- Upper rim of an open holder on a robot's side, from which a round container is lifted by hand.
- Container: up to 140 mm across, 10 kg.
- The rim lies on the holder's side band, a 1.5 mm sheet of aluminium 5052 bent to a U: 168 mm wide outside, straight from the robot's wall, then a half circle centred 125 mm out from the wall. It is joined for good to the band and to a back plate, 2 mm thick, that lies against the wall.
- The band is thin and open at the top; the rim has to keep it in shape when the container is knocked about on kerbs.
- Outdoors, within reach of hands and sleeves.
- Quantity: 100 a year.

A flat ring is enough. Lying square to the band, it is stiff in just the direction in which the thin band would give. I cut it by laser from 1.5 mm 5052, the band's own alloy and thickness, so the two weld evenly.

The outside follows the band: 168 mm wide, round at the tip and square at the wall, where it also covers the back plate's upper edge.

The mouth is 154 mm across, centred 125 mm from the wall like the half circle. That gives a 140 mm container 7 mm of play all round, so it drops in without aiming. The rim that is left is 7 mm wide. It covers the band's 1.5 mm edge and reaches 5.5 mm inward, so hands meet a flat face and not the band's cut edge. The rim's own edges, at the mouth and outside, are cut by laser too, and left square they would cut hands and catch sleeves. So I have the blank brushed on both sides before it is welded, which breaks its edges by 0.3 mm; the model draws them square. Toward the wall the plate stays closed in the corners and ties both sides of the band to the back.

The model, in build123d:

```python
"""Holder top."""

import math
from functools import cache
from build123d import *

WALL_Y = 225
SKIN_T = 1.5
HOLDER_Y = 350
HOLDER_D = 168
HOLDER_MOUTH = 154
EDGE_BREAK = 0.3  # the blank is brushed on both sides before it is welded; its edges are drawn square


def chamfered(points):
    """The outline with a chamfer at each point that has a third number."""
    out = []
    for k, (r, z, *size) in enumerate(points):
        if not size:
            out.append((r, z))
            continue
        for a, b, *_ in (points[k - 1], points[(k + 1) % len(points)]):
            run = math.hypot(a - r, b - z)
            out.append((r + (a - r) * size[0] / run, z + (b - z) * size[0] / run))
    return out


def rounded(points, plane=Plane.XY):
    """A sketch of the outline, with a radius at each point that has a third number."""
    with BuildSketch(plane) as outline:
        with BuildLine():
            Polyline(*[p[:2] for p in points], close=True)
        make_face()
        for x, y, *radius in points:
            if radius:
                fillet(outline.vertices().sort_by_distance((x, y, 0))[0], radius[0])
    return outline.sketch


def half_section(profile):
    """The sketch that a turned piece is revolved from: (radius, z, chamfer)."""
    return rounded(chamfered(profile), Plane.XZ)


def turned(profile):
    with BuildPart() as piece:
        revolve(half_section(profile), Axis.Z)
    return piece.part


@cache
def plain(d, depth):
    """Cutters go down from z = 0."""
    return turned([(0, 0), (d / 2, 0), (d / 2, -depth), (0, -depth)])


def cutters(cutter, plane, points):
    """Copies of a cutter at points of a plane, pointing into it."""
    return [plane.location * Pos(*p) * cutter for p in points]


def top(z):
    return Plane.XY.offset(z)


HOLDER_REACH = HOLDER_Y - WALL_Y


def holder_outline(less=0.0, start=0):
    """y = 0 lies on the wall, and the holder reaches toward -y."""
    with BuildSketch() as outline:
        with Locations((0, -HOLDER_REACH)):
            Circle(HOLDER_D / 2 - less)
            Rectangle(HOLDER_D - 2 * less, HOLDER_REACH - start, align=(Align.CENTER, Align.MIN))
    return outline.sketch


outline = holder_outline()
hole = HOLDER_MOUTH

with BuildPart() as plate:
    extrude(outline, SKIN_T)
    add(cutters(plain(hole, SKIN_T), top(SKIN_T), [(0, -HOLDER_REACH)]), mode=Mode.SUBTRACT)

result = plate.part
```
